The top flange of a 2,000 mm straight of monorail hangs the beam from its posts and carries the brackets of the power rails. Lengths run from the end at the curve, widths from the centre line.

- Below it: a 6 mm web on the centre line.
- Post feet at 800 and 1,700, each with four M8 screws, 70 either way along and 22 either way across.
- Brackets at 60, 980 and 1,900, each with two M8 screws 22 either side. They overhang to one side, so the opposite screw is pulled upwards and gets a nut below.
- A post may carry 3.2 kN.
- Quantity: 60 a year.

Four screws share 3.2 kN at a post, 0.8 kN each, and each pulls 19 mm out from the web's face. If 40 mm of plate takes one screw, 8 mm thickness gives 800 x 19 x 6 / (40 x 64) = 36 MPa. The same 8 mm gives an M8 thread one diameter of engagement, so the post feet need no nuts underneath.

A width of 75 leaves 15.5 mm from each screw's centre to the edge, enough for the brackets' M8 nuts to seat fully.

The strip is S235, cut by laser with its fourteen holes. They are tapped after the beam is welded, so that heat and spatter cannot spoil the threads.

The part in CadQuery (millimetres):

```python
"""Straight top."""

import cadquery as cq

FLANGE_W = 75
FLANGE_T = 8
STRAIGHT = 2000
GAUGE = 22  # screw lines of the flanges, from the web's middle
POST_AT = (800, 1700)
ARM_AT = (60, 980, 1900)
FOOT_PITCH = 140
SIDES = (-1, 1)

FOOT_SCREWS = [(x * FOOT_PITCH / 2, y * GAUGE) for x in SIDES for y in SIDES]
ARM_SCREWS = [(0, y * GAUGE) for y in SIDES]

flange = (
    cq.Workplane("XY")
    .box(STRAIGHT, FLANGE_W, FLANGE_T, centered=(False, True, False))
    .translate((-STRAIGHT, 0, 0))
    .faces(">Z")
    .workplane(origin=(0, 0, 0))
    .pushPoints(
        [(x - s, y) for s in POST_AT for x, y in FOOT_SCREWS]
        + [(x - s, y) for s in ARM_AT for x, y in ARM_SCREWS]
    )
    .hole(8)
)

result = flange
```
